A small connector box stands on the flat top of a motor frame, and this gasket keeps coolant and oil out of the joint. Sizes in mm from the box's centre.

- The box has a recess 35.6 square and 0.8 deep for it. A thin skirt round the recess stands on the frame, metal to metal, and must still touch when the screws are tight.
- The box's hollow is round, 31.5 across at the mouth.
- Four M3 screws pass through at the corners of a 27 square.
- On the frame, inside the joint, a lead bush and an earth screw reach out to a radius of 13.9.
- Frame temperature up to 100 °C.
- One to a motor; 6,000 motors a year.

Oil and coolant at 100 °C call for NBR, cut from 1 mm sheet on a steel-rule die. In the 0.8 mm recess it is squeezed by a fifth, and the skirt stops it there.

The outline is 35.2 mm square, which drops into the recess with 0.2 mm to each side. One round hole of 29 mm goes round both the bush and the earth screw with 0.6 mm to spare. That leaves 3.1 mm of rubber at the middle of each side, of which about 2 lies under the box's rim. The M3 screws pass through 3.4 mm holes in the corners, outside the round hole, with 2.9 mm of rubber between.

The model, in build123d:

```python
"""Box gasket."""

from build123d import *

CLEAR = {3: 3.4, 4: 4.5, 5: 5.5, 6: 6.6}  # clearance holes
SHEET_GASKET = 1.0
BOX_SIDE = 38
BOX_CORNER = 3
BOX_GASKET_HOLE = 29
BOX_SKIRT = 1.2  # it stands on the bare frame, which earths the box and sets the gasket's squeeze
BOX_GASKET_SIDE = BOX_SIDE - 2 * BOX_SKIRT - 0.4
POWER = dict(thread=28.6, mouth=24.4, flange=35, holes=27, back=25.4, hole=26.5)  # MS3102A18-10P


def quarters(point):
    """A point and its three copies, a quarter turn apart."""
    x, y = point
    return [(x, y), (-y, x), (-x, -y), (y, -x)]


def square(side):
    return quarters((side / 2, side / 2))


side = BOX_GASKET_SIDE
hole = BOX_GASKET_HOLE
screws = POWER["holes"]

with BuildPart() as gasket:
    with BuildSketch():
        RectangleRounded(side, side, BOX_CORNER)
        Circle(hole / 2, mode=Mode.SUBTRACT)
        with Locations(*square(screws)):
            Circle(CLEAR[3] / 2, mode=Mode.SUBTRACT)
    extrude(amount=SHEET_GASKET)

result = gasket.part
```
